Design the housing of the robot's dry sweeping roller. It carries the roller's drive and leads 15 l/s of air and litter into a suction duct.

Measure from the middle of the roller's axis, 27 mm above the floor:
- The brush is 60 mm across and 134 mm long. It plugs 7 mm on to a spindle at each end and must come out downward by hand.
- The left spindle stays in. It runs in two 16 x 5 mm bearings, starting 71 and 81 mm out. Its 10 mm belt, 24 mm across on its pulley, is centred 92.5 mm out, climbs rearward at 37 degrees and must slip on from the left.
- The right spindle's 22 x 7 mm bearing starts 78 mm out and leaves with the brush.
- The duct, 38 mm outside and 34 mm inside, stands 42 mm behind the axis.
- A base plate lies 10 mm above the axis. Its opening lets the hood and belt through: it reaches 79 mm out and 34.5 mm ahead and behind, 102.5 mm out within 16 mm of the axis, and 66 mm behind at the throat. For the belt it also reaches 34.5 mm behind, from 85.5 to 99.5 mm out on the left. Its screws are 91 mm out and 24 mm ahead, and 66 mm out and 39 mm behind.
- A removable steel guard closes the underside, 11 mm below the axis. A stop on it, 4 mm high and 85.3 mm out, keeps the right bearing from sliding outward. Under the pulley the belt dips 1 mm into a slot in the guard, 12 mm wide and 13 mm long.

The suspension arms are 108 mm out.

Chamber, throat, bearing seats and screw bosses belong in one piece, so I mould the hood in ABS with walls of about 2.5 mm.

The chamber's radius is 31 mm, 1 mm more than the brush. On the right it runs about 8 mm past the brush's end: the brush slides that way off its drive spindle, then drops out. The right bearing lies in an open saddle, which the guard closes.

The two left bearings need a press fit that moulding alone won't hold. Their seat is bored afterwards to 15.92 mm. The left end stays open for the belt and leans 3.5 degrees, so that the mould's halves shut cleanly there.

Behind the brush a throat narrows toward a spigot 10 mm high, over which the duct is cemented. Pockets for 10 x 3 mm magnets lie under the four screw bosses, and two pegs locate the guard.

The part in CadQuery (millimetres):

```python
"""Brush hood. The origin lies on the floor, 42 mm behind the middle of the roller's axis and 27 mm below it; -y is ahead and -x is left."""

import math
import cadquery as cq

R = 210
THIN = 2.5
DRAFT = 0.6
SHUT_OFF = 3.5
COVE, ROOT = THIN / 2, 0.7  # radii in the mouldings' inside corners, and at the roots of their ribs and bosses
BASE = 37
DRY_Y, DRY_R, DRY_HALF, HOOD_HALF, HOOD_LOW = -42, 27, 67, 101.5, 16
DRY_SOCKET = 7.5
DRIVE_BEARINGS = (71, 81)
CHAMBER_R = 31
DRY_SHOULDER = 78
BELT_X = -92.5
DUCT_BORE = 34
THROAT_TOP = 52.5
TOP, FRONT, SIDE = cq.Plane.named("XY"), cq.Plane.named("XZ"), cq.Plane.named("YZ")
UP = (0, 0, 1)
DOWN = (0, 0, -1)
RIGHT = (1, 0, 0)
LEFT = (-1, 0, 0)
SIDES = (-1, 1)


def sin(degrees):
    return math.sin(math.radians(degrees))


def tan(degrees):
    return math.tan(math.radians(degrees))


def rect(u0, u1, v0, v1, r=0):
    return [(u0, v0, r), (u1, v0, r), (u1, v1, r), (u0, v1, r)]


def flipped(corners):
    return [(-c[0], *c[1:]) for c in corners]


def symmetric(half):
    """A whole outline from its right half."""
    return half + flipped(half)[::-1]


def pairs(*points):
    """Each point on the left and on the right."""
    return [(s * p[0], *p[1:]) for p in points for s in SIDES]


HOOD_BOSSES, GUARD_PEGS = pairs((91, DRY_Y - 24), (66, DRY_Y + 39)), pairs((48, DRY_Y + 42))
PILOT_35 = 2.7


def strokes(corners, grow=0):
    """Lines and arcs of an outline given by (u, v, corner radius), moved outward by grow."""
    points = [cq.Vector(c[0], c[1], 0) for c in corners]
    hand = math.copysign(1, sum(a.cross(b).z for a, b in zip(points, points[1:] + points[:1])))
    turns = []
    for k, p in enumerate(points):
        a, b = (p - points[k - 1]).normalized(), (points[(k + 1) % len(points)] - p).normalized()
        angle = math.atan2(a.cross(b).z, a.dot(b))
        p = p + cq.Vector(a.y + b.y, -a.x - b.x, 0) * (hand * grow / (1 + a.dot(b)))
        r = max(corners[k][2] + grow * hand * math.copysign(1, angle), 0.4) if corners[k][2:] and corners[k][2] else 0
        reach = r * math.tan(abs(angle) / 2)
        turns.append((p - a * reach, p + (b - a).normalized() * (r / math.cos(angle / 2) - r), p + b * reach) if r else (p,))
    runs = []
    for turn, following in zip(turns, turns[1:] + turns[:1]):
        runs += [turn] * (len(turn) == 3) + [(turn[-1], following[0])] * ((turn[-1] - following[0]).Length > 1e-4)
    return runs


def outline(corners, plane=TOP, offset=0, grow=0):
    lifted = [[plane.toWorldCoords((p.x, p.y, offset)) for p in run] for run in strokes(corners, grow)]
    return cq.Wire.assembleEdges([cq.Edge.makeLine(*run) if len(run) == 2 else cq.Edge.makeThreePointArc(*run) for run in lifted])


def prism(corners, plane, a, b, draft=0, grow=0):
    """An outline swept from a to b along the plane's normal; with draft it narrows toward b."""
    if draft:
        return cq.Solid.makeLoft([outline(corners, plane, a, grow), outline(corners, plane, b, grow - abs(b - a) * tan(draft))], True)
    return cq.Solid.extrudeLinear(outline(corners, plane, a, grow), [], plane.zDir * (b - a))


def rod(at, way, d, length, draft=0):
    at, way = cq.Vector(at), cq.Vector(way)
    if draft:
        return cq.Solid.makeCone(d / 2, d / 2 - length * tan(draft), length, at, way)
    return cq.Solid.makeCylinder(d / 2, length, at, way)


def rods(z, way, points, d, length, draft=0):
    """Rods that start at one height and all face one way, up or down."""
    return cq.Workplane().add([rod((x, y, z), way, d, length, draft) for x, y in points])


def inside_corners(piece, where):
    """The sharp hollow edges of a moulding whose middles lie there."""
    solid = piece.solids().val()

    def hollow(edge):
        middle = edge.positionAt(0.5)
        if not where(middle):
            return False
        faces = edge.ancestors(solid, "Face").Faces()
        if len(faces) != 2:
            return False
        a, b = [face.normalAt(middle) for face in faces]
        # beside a hollow edge, the way out of one face leads into the material behind the other
        return a.cross(b).Length > sin(50) and solid.isInside(middle + (a - b) * 0.01)

    return piece.edges().filter(hollow)


def level(z):
    return lambda p: abs(p.z - z) < 0.01


HOOD_PLAN = symmetric([(HOOD_HALF + 0.3, DRY_Y - 36, 4), (HOOD_HALF + 0.3, DRY_Y + 36, 4), (75, DRY_Y + 36, 2), (75, 7, 5), (26, 7, 4), (22, 23, 16)])
THROAT = symmetric([(24, -30, 5), (19.6, 21, 18.5)])
CHAMBER = (-DRY_HALF - 2, DRY_HALF + DRY_SOCKET + 0.7)  # on the right it has room for the roller to slide off its drive spindle
SMALL_BEARING_D = 16
DRIVE_MOUTH = 85.6
GUARD_MAGNET_D = 10
SMALL_SEAT = SMALL_BEARING_D - 0.08  # a press fit on the 688 bearings, also when the hood is warm


def tunnel(radius, x0, x1, draft=1, flare=None):
    """An arch over the dry roller's axis, open downward, from x0 to x1 at its foot; flare is the draft of its sides, if that differs."""
    foot, lean = HOOD_LOW - 1, (DRY_R + radius - HOOD_LOW + 1) * tan(flare or draft)
    arch = symmetric([(radius + lean / 2, foot), (radius - lean / 2, DRY_R + radius, radius - lean / 2 - 0.01)])
    ends = [(x0, foot), (x1, foot), (x1 - 60 * tan(draft), foot + 60), (x0 + 60 * tan(draft), foot + 60)]
    along = prism([(y + DRY_Y, *rest) for y, *rest in arch], SIDE, -110, 110)
    return along.intersect(prism(ends, FRONT, 0, 90)).clean().Solids()[0]


def vault(radius, x0, x1, edge, flare=None):
    """An arch whose ends have rounded edges."""
    arch = tunnel(radius, x0, x1, flare=flare)
    ends = [face for face in arch.Faces() if abs(face.normalAt().x) > 0.9]
    return arch.fillet(edge, [e for face in ends for e in face.Edges() if e.Center().z > HOOD_LOW])


def hood_end():
    """All that lies beyond the hood's open left end, which leans."""
    x = -HOOD_HALF - 0.3
    return prism([(x, HOOD_LOW), (x + 40 * tan(SHUT_OFF), HOOD_LOW + 40), (-R, HOOD_LOW + 40), (-R, HOOD_LOW)], FRONT, -R, R)


def hood_room():
    rooms = [vault(CHAMBER_R, *CHAMBER, COVE), tunnel(9.5, DRY_HALF, 88), tunnel(11.1, DRY_SHOULDER - 0.3, 88, 0.55)]  # chamber, shoulder and saddle for the idle spindle's 608 bearing
    ends = [vault(13.8, -HOOD_HALF - 3, -DRIVE_MOUTH, ROOT, SHUT_OFF), vault(14, DRIVE_MOUTH, HOOD_HALF - THIN, 1)]  # the left one is open, so that the belt slips off its pulley
    throat = cq.Workplane(obj=prism(THROAT, TOP, HOOD_LOW - 1, THROAT_TOP - THIN, 1, -THIN)).faces(">Z").edges().fillet(1)
    return rooms + ends + [throat.val()]


def drive_bore(seat):
    """Takes the drive spindle's two 688 bearings, which go in through the hood's left end."""
    start = lambda x: (-x, DRY_Y, DRY_R)
    return rod(start(DRIVE_MOUTH + 1), LEFT, SMALL_SEAT + 2, 60, -1).fuse(
        rod(start(DRIVE_BEARINGS[0]), LEFT, seat, 20),
        rod(start(DRIVE_BEARINGS[0]), RIGHT, 13, 3, 1),
        cq.Solid.makeCone(7, 9, 2, cq.Vector(start(DRIVE_MOUTH - 1.2)), cq.Vector(LEFT)),
    ).clean()


hood = (
    cq.Workplane(obj=tunnel(CHAMBER_R + THIN, CHAMBER[0] - THIN, CHAMBER[1] + THIN))
    .union(prism(THROAT, TOP, HOOD_LOW - 1, THROAT_TOP, 1))
    .union(prism(HOOD_PLAN, TOP, HOOD_LOW, HOOD_LOW + THIN))
)
hood = inside_corners(hood, lambda p: p.z > HOOD_LOW + 1).fillet(1)

housings = [tunnel(13.8, 0, 90), tunnel(10.5, -90, 0), *[tunnel(16.3, *sorted((s * (DRIVE_MOUTH - THIN), s * HOOD_HALF))) for s in SIDES]]
hood = hood.union(cq.Workplane().add(housings))
hood = inside_corners(hood, lambda p: p.z > HOOD_LOW + 1 and abs(p.x) < HOOD_HALF - 1).fillet(1)

hood = hood.union(rods(THROAT_TOP, UP, [(0, 0)], DUCT_BORE - 0.1, 10, DRAFT))  # the duct seats round it, in a fillet of cement
hood = inside_corners(hood, level(THROAT_TOP)).fillet(COVE)

hood = (
    hood.union(rods(BASE, DOWN, HOOD_BOSSES, 7.2, BASE - HOOD_LOW - 1, -DRAFT))
    .union(rods(HOOD_LOW, UP, HOOD_BOSSES, GUARD_MAGNET_D + 4, 5, 1))
)
hood = inside_corners(hood, level(HOOD_LOW + 5)).fillet(ROOT)

hood = (
    hood.cut(cq.Workplane().box(300, 300, HOOD_LOW, centered=(True, True, False)))
    .union(rods(HOOD_LOW, DOWN, GUARD_PEGS, 4, 4, 2))
    .cut(cq.Workplane().add([*hood_room(), hood_end(), drive_bore(SMALL_SEAT)]))
    .cut(rods(THROAT_TOP - THIN - 0.1, UP, [(0, 0)], DUCT_BORE - 4.5, 14, DRAFT))
    .cut(prism(rect(-HOOD_HALF - 2, BELT_X + 5.8, DRY_Y - 6, DRY_Y + 18), TOP, HOOD_LOW + THIN, 50, -DRAFT))  # way out for the belt
    .cut(rods(HOOD_LOW, UP, HOOD_BOSSES, GUARD_MAGNET_D + 0.2, 3))
    .cut(rods(HOOD_LOW, UP, HOOD_BOSSES, 4.4, 8.2, 1))
    .cut(rods(BASE, DOWN, HOOD_BOSSES, PILOT_35 + 0.1, 11, DRAFT))
)

result = hood
```
